Each latch rod of a cabinet door needs a guide near its outer end. Take the door's inner face and the handle's axis as datums.

The rod is 9.5 in diameter and runs 35.5 off the inner face. Guide it 598 from the handle's axis. It slides 25 lengthwise and leans up to 2.4° sideways as the handle turns. Its tip catches the cabinet frame 33 beyond the guide. When wind pulls at the door, the frame pushes the tip away from the door sheet with 300 N. The rod's other end is held at the handle.

The door is a pan of 2.66 mild steel, whose end flange stands 39 beyond the guide. The guide has to survive the door's coating process and damp air afterwards. We use 800 a year.

With the tip 631 from the handle and the guide at 598, the guide takes 300 × 631/598 = 317 N, straight off the door. A plain angle with a hole does that job. I cut it from 2.66 mm mild steel, the door's own sheet, bend it once, weld its foot to the door and coat both together.

The upright is 28 wide and stands 48 off the sheet, with the hole's centre at 35.5. Beside the hole 2 × 8.75 mm of metal remain: 317/46.6 is about 7 MPa. Beyond the hole there are 7.4 mm.

The hole is 10.5. At 2.4° a rod in sheet this thin needs only 0.1 more than its diameter, so it can't jam, and coating in the hole still leaves room. The foot is 24 long and points back toward the handle, which keeps the space by the door's flange free for the welding torch.

The model, in build123d:

```python
"""Rod guide. z = 0 is the door's inner face; y = 0 lies 598 from the handle's axis, and y points away from the handle."""

import math
from functools import cache
from build123d import *

T = 2.66  # 12 gauge sheet, and its inside bend radius
ROD_D = 9.5
ROD_Y = 38.2  # the rod's axis from the door's outer face, so T less from the inner one
Z = Vector(0, 0, 1)


def outline(points, plane=Plane.XY):
    """A closed sketch; a third number rounds that corner."""
    if sum(a[0] * b[1] - b[0] * a[1] for a, b in zip(points, points[1:] + points[:1])) < 0:
        points = points[::-1]
    corners = []
    for before, (x, y, *radius), after in zip(points[-1:] + points, points, points[1:] + points[:1]):
        p = Vector(x, y)
        a, b = ((Vector(*q[:2]) - p).normalized() for q in (before, after))
        if radius:
            r, half = radius[0], math.radians(a.get_angle(b)) / 2
            corners.append([p + a * (r / math.tan(half)), p + (a + b).normalized() * (r / math.sin(half) - r), p + b * (r / math.tan(half))])
        else:
            corners.append([p])
    edges = []
    for this, following in zip(corners, corners[1:] + corners[:1]):
        if len(this) == 3:
            edges.append(Edge.make_three_point_arc(*this))
        if (this[-1] - following[0]).length > 1e-6:
            edges.append(Edge.make_line(this[-1], following[0]))
    return plane * Face(Wire(edges))


def folded(points, plane=Plane.XY, t=T, r=None):
    """The section of bent sheet: the points run along one face and the metal lies to their left."""
    r, line = r or t, [Vector(*p) for p in points]
    ways = [(b - a).normalized() for a, b in zip(line, line[1:])]
    near, far = [], []
    for p, a, b in zip(line, ways[:1] + ways, ways + ways[-1:]):
        q, turn = p + Z.cross(a + b) * (t / (1 + a.dot(b))), a.cross(b).Z
        radii = ((), ()) if abs(turn) < 1e-6 else ((r + t,), (r,)) if turn > 0 else ((r,), (r + t,))
        near.append((p.X, p.Y, *radii[0]))
        far.append((q.X, q.Y, *radii[1]))
    return outline(near + far[::-1], plane)


def pierce(plane, places, wide, high=None, r=0, depth=2 * T):
    """Round holes, or windows with corners of radius r, to depth on both sides of the plane."""
    with BuildSketch(plane) as sketch:
        with Locations(*places):
            if high is None:
                Circle(wide / 2)
            elif 2 * r >= min(wide, high):
                SlotOverall(max(wide, high), min(wide, high), rotation=90 * (high > wide))
            elif r:
                RectangleRounded(wide, high, r)
            else:
                Rectangle(wide, high)
    extrude(sketch.sketch, depth, both=True, mode=Mode.SUBTRACT)


@cache
def make_rod_guide():
    with BuildPart() as guide:
        extrude(folded([(T / 2 - 24, 0), (T / 2, 0), (T / 2, ROD_Y + 10)], Plane.YZ), 14, both=True)
        pierce(Plane.XZ, [(0, ROD_Y - T)], ROD_D + 1)
    return guide.part


result = make_rod_guide()
```
